- One sheet of a rotor core that carries eight magnets and closes the flux between them.
- The sheets make a 16 mm pack, which must hold together before it reaches the shaft.
- Shaft: a seat with a ground knurl, 15.06 mm over its crests. The pack is pressed on and nothing else holds it.
- Magnets: 12.5 mm wide, 2.5 mm thick, with a hollow back of 18 mm radius, glued on at 45° spacing. The finished rotor is 41 mm across.
- At 4,000 rpm each magnet pulls outward with 11 N. At 0.48 N m each pushes sideways with about 3 N.
- 640,000 a year.

With 640,000 sheets a year, stamping is the only sensible way, and I use 0.5 mm M400-50A.

The outline starts from the magnets. A 35.94 mm circle leaves 0.03 mm for glue under each one at the 41 mm finished size. Between the seats stand ribs 0.8 mm high, 12.7 mm apart, which set the magnets' spacing while the glue cures and back them against the sideways push. They stay well below the magnets' tops.

The bore is 15 mm, so the knurl presses in with 0.06 mm on the diameter. From bore to seat there are more than 10 mm of steel, ample for the flux.

Two half-sheared pegs on a 25 mm circle lock into 1.97 mm holes of the next sheet, which is turned by 90°. They sit 4 mm from the bore, clear of the pressed zone.

The model, in build123d:

```python
"""Rotor lamination."""

import math
from build123d import *

SHEET = 0.5
POLES = 8
BORE_D, AIR_GAP = 42, 0.5
LOCK_D, LOCK_H, LOCK_HOLE = 2, 0.25, 1.97  # each sheet's two pegs press into the next one's holes
CORE_BORE = 15
MAGNET_T = 2.5
MAGNET_W = 12.5
GLUE_GAP = 0.03
ROTOR_D = BORE_D - 2 * AIR_GAP
CORE_D = ROTOR_D - 2 * MAGNET_T - 2 * GLUE_GAP
CORE_RIB_H, MAGNET_PLAY, CORE_LOCK_CIRCLE = 0.8, 0.2, 25
BASE = (Align.CENTER, Align.CENTER, Align.MIN)


def polar(r, angle, z=0):
    return Vector(r * math.cos(math.radians(angle)), r * math.sin(math.radians(angle)), z)


CORE_LOCKS, CORE_LOCK_HOLES = ([polar(CORE_LOCK_CIRCLE / 2, 90 * k) for k in quarters] for quarters in ((0, 2), (1, 3)))


def lamination(sketch, locks):
    """One sheet with its half-sheared pegs: each stands out behind and leaves a pit in front."""
    with BuildPart() as sheet:
        extrude(sketch, amount=SHEET)
        with Locations(locks):
            Cylinder(LOCK_D / 2, LOCK_H, align=BASE, mode=Mode.SUBTRACT)
        with Locations([lock + Vector(0, 0, SHEET) for lock in locks]):
            Cylinder(LOCK_D / 2, LOCK_H, align=BASE)
    return sheet.part


def core_blank():
    """The rotor core's outline: eight seats for the magnets, with ribs between."""
    with BuildSketch() as blank:
        Circle(CORE_D / 2 + CORE_RIB_H)
        with PolarLocations(CORE_D / 2, POLES):
            Rectangle(2 * MAGNET_T, MAGNET_W + MAGNET_PLAY, mode=Mode.SUBTRACT)
        Circle(CORE_D / 2)
    return blank.sketch


with BuildSketch() as sheet:
    add(core_blank())
    Circle(CORE_BORE / 2, mode=Mode.SUBTRACT)
    with Locations(CORE_LOCK_HOLES):
        Circle(LOCK_HOLE / 2, mode=Mode.SUBTRACT)

result = lamination(sheet.sketch, CORE_LOCKS)
```
